Soldiers change this robot's battery through a side door, by hand and in mud. Design the right-hand one. Datum is the hinge axis, which runs fore and aft 4 mm outside the pod's face.

The opening's frame is 195.5 mm long. At each end a 5 mm lug holds a 3 mm pin that reaches 7 mm inward. Three captive M4 thumb screws, waisted behind their threads, sit 64 mm above the axis at 7, 98.5 and 188.5 mm from the frame's rear end; the door must keep them when they are undone. A sponge gasket, 1.5 mm thick, is squeezed to 1 mm between door and pod. Along the top, from 68.5 to 70 mm above the axis, a lip of the pod stands 1 mm proud of its face, and the door lands on it.

The running track passes 71 mm above and 5 mm below the axis, and flipper screws sweep by 8.8 mm outside the pod's face. The door must open a little past level and stop there, while a 680 g battery slides out over it. We build 400 robots a year.

A flat leaf with a thick hinge edge does the job, milled from 6061 plate on both sides. The leaf is 2.5 mm thick and lies 1 mm off the pod's face; the hinge and the lip hold it there, which sets the gasket's squeeze. Its top ends 69.5 mm above the axis, 1.5 mm short of the track.

Along the bottom runs a knuckle 6 mm wide and 6.5 mm high, filling the length between the lugs. It stiffens the edge that has no screws. Only its ends are drilled, 3.1 mm and 7 mm deep, so no long hole is needed. Its lower inside corner is cut at a slant to swing past the pod. The lower outside corner is the heel that lands on the pod at 96 degrees and holds the open door as a shelf.

The three latch holes are threaded M4. A screw's thread passes through, its waist then hangs loose in the hole, and it can't fall out. Outside, the knuckle reaches 7 mm from the pod, inside the flipper's sweep.

CAD program (build123d, mm):

```python
"""Right door, in the robot's coordinates: x to the right, y ahead, z up. The hinge axis lies at x = 134, z = 18, and the frame's rear end at y = 51.5."""

from functools import cache
from build123d import *

RIGHT = (1, 0, 0)
BACK = (0, -1, 0)
FORE = (0, 1, 0)
UP = (0, 0, 1)
CUT = Mode.SUBTRACT
FOAM_GAP = 1


def grid(us, vs):
    return [(u, v) for u in us for v in vs]


AXLE_Z = 51
POD_OUT = 130
POD_Y = (51.5, 247)
POD_HALF = 37
DOOR_HINGE, DOOR_X, DOOR_LUG, DOOR_PIN = (134, 18), (POD_OUT + FOAM_GAP, 133.5), 5, 3
DOOR_LATCHES = grid((58.5, 150, 240), (82,))


def square_to(axis, at):
    """The sketch plane across an axis; its coordinates are the other two, in the order x, y, z."""
    return {"x": Plane.YZ.offset(at), "y": Plane.XZ.offset(-at), "z": Plane.XY.offset(at)}[axis]


def spots(axis, at, points):
    return [square_to(axis, at).from_local_coords(p) for p in points]


def facing(way, at, points):
    """Places on the face at that coordinate, with z along way."""
    axis = "xyz"[[abs(c) for c in way].index(1)]
    return [Plane(p, z_dir=way).location for p in spots(axis, at, points)]


def prism(sketch, axis, start, end, mode=Mode.ADD):
    extrude(square_to(axis, start) * sketch, amount=end - start, dir={"x": RIGHT, "y": FORE, "z": UP}[axis], mode=mode)


def figure(corners):
    """A polygon through (u, v) or (u, v, corner radius)."""
    points = [c[:2] for c in corners]
    turning = sum(a[0] * b[1] - a[1] * b[0] for a, b in zip(points, points[1:] + points[:1]))
    with BuildSketch() as outline:
        Polygon(*(points if turning > 0 else points[::-1]), align=None)
        for u, v, r in (c for c in corners if len(c) == 3):
            fillet(outline.vertices().sort_by_distance((u, v, 0))[0], r)
    return outline.sketch


def spun(profile):
    with BuildPart() as solid:
        revolve(Plane.XZ * figure(profile), Axis.Z)
    return solid.part


def bored(places, *steps, lead=0):
    """Stepped holes (diameter, depth) into the faces at those places."""
    profile, top = [(0, 0), (steps[0][0] / 2 + lead, 0)], lead
    for d, depth in steps:
        profile += [(d / 2, -top), (d / 2, -depth)]
        top = depth
    tool = spun(list(dict.fromkeys(profile + [(0, -top)])))
    add([place * tool for place in places], mode=CUT)


def door_outline(under=0.5):
    (rear, front), step, top = POD_Y, DOOR_HINGE[1] + 5.5, AXLE_Z + POD_HALF - under
    inset = DOOR_LUG + 0.3
    return [(rear + inset, DOOR_HINGE[1]), (front - inset, DOOR_HINGE[1]), (front - inset, step, 2.1), (front, step), (front, top, 3), (rear, top, 3), (rear, step), (rear + inset, step, 2.1)]


def door(side):
    x, z = DOOR_HINGE
    ends = POD_Y[0] + DOOR_LUG + 0.3, POD_Y[1] - DOOR_LUG - 0.3
    with BuildPart() as leaf:
        prism(figure(door_outline()), "x", *DOOR_X)
        knuckle = [(x - 3, z - 0.7), (x, z - 3.7), (x + 3, z - 3.7), (x + 3, z + 2.8), (x - 3, z + 2.8)]  # its heel stops the open door
        prism(figure(knuckle), "y", *ends)
        bored(facing(BACK, ends[0], [DOOR_HINGE]) + facing(FORE, ends[1], [DOOR_HINGE]), (DOOR_PIN + 0.1, 7))
        bored(facing(RIGHT, DOOR_X[1], DOOR_LATCHES), (4, 3))
        if side < 0:
            mirror(about=Plane.YZ, mode=Mode.REPLACE)
    return leaf.part


@cache
def make_right_door():
    return door(1)


result = make_right_door()
```
